- Holds the thin plastic shells round a robot's base to the metal plates inside. Eight to a robot, 800 a year.
- It stands on a level plate, 4.76 mm thick, and is held by an M4 screw from below, 17 mm in from the shell.
- The shell's inner face leans inward by 2.6° toward the top.
- Four lugs are bonded to the front shell, which stays on for good. The other four take an M4 screw through the rear shell, 13 mm above the plate; it comes off at every service.
- One design should serve both uses.
- Load: a quarter of a shell of about 1.5 kg, and knocks from shoes. Guests' leaning weight goes elsewhere.
- Indoors, dry.

Screws that are undone at each service shouldn't run in plastic, so both threads are M4 brass inserts set with heat. The body is sintered PA12: it takes such inserts well, and 800 small pieces fit into a few print runs without a mould.

The lug is an L, 24 mm wide. Its upright face is 26 mm high and leans 2.6°, so it lies flat on the shell. That gives the bonded ones a full glue area, and keeps the screwed shell from being bent. The upright is 11 to 12 mm deep, enough for the insert and the screw's tip.

The foot is 11 mm high and runs 24 mm back, with its insert 17 mm behind the face. The face insert sits square to the leaning face, at mid-height. On the front shell it is simply left out.

The part in FreeCAD (millimetres):

```python
"""Shell lug. It is screwed to chassis or deck, with its face at x = 0. The front shell is bonded to four as it lies in place; the rear shell is screwed to four."""

import math
import FreeCAD as App
import Part
from FreeCAD import Vector

CLEAR = {3: 3.4, 4: 4.5, 5: 5.5, 6: 6.6, 8: 9}  # ISO 273
SHELL_LUG_IN, SHELL_LUG_UP, BASE_DRAFT = 17, 13, 2.6
Z = Vector(0, 0, 1)


def tan(degrees):
    return math.tan(math.radians(degrees))


def rod(d, start, way, length):
    return Part.makeCylinder(d / 2, length, start, way)


def insert_hole(d, start, way, play=0.05):
    """The seat of a brass insert, and room for the screw's tip. In resin it is bonded; in nylon it is heat-set, without play."""
    return [rod(d + 1 + play, start, way, d + 2), rod(CLEAR[d], start, way, d + 5)]


LUG_MOUTH, LUG_OUT = Vector(-SHELL_LUG_UP * tan(BASE_DRAFT), 0, SHELL_LUG_UP), Vector(1, 0, tan(BASE_DRAFT)).normalize()

high = 2 * SHELL_LUG_UP
outline = [(0, 0), (-high * tan(BASE_DRAFT), high), (-12, high), (-12, 11), (-SHELL_LUG_IN - 7, 11), (-SHELL_LUG_IN - 7, 0), (0, 0)]
profile = Part.Face(Part.makePolygon([Vector(x, -12, z) for x, z in outline]))
lug = profile.extrude(Vector(0, 24, 0))
lug = lug.cut(insert_hole(4, Vector(-SHELL_LUG_IN, 0, 0), Z, 0) + insert_hole(4, LUG_MOUTH, LUG_OUT * -1, 0))

result = lug
Part.show(result)
```
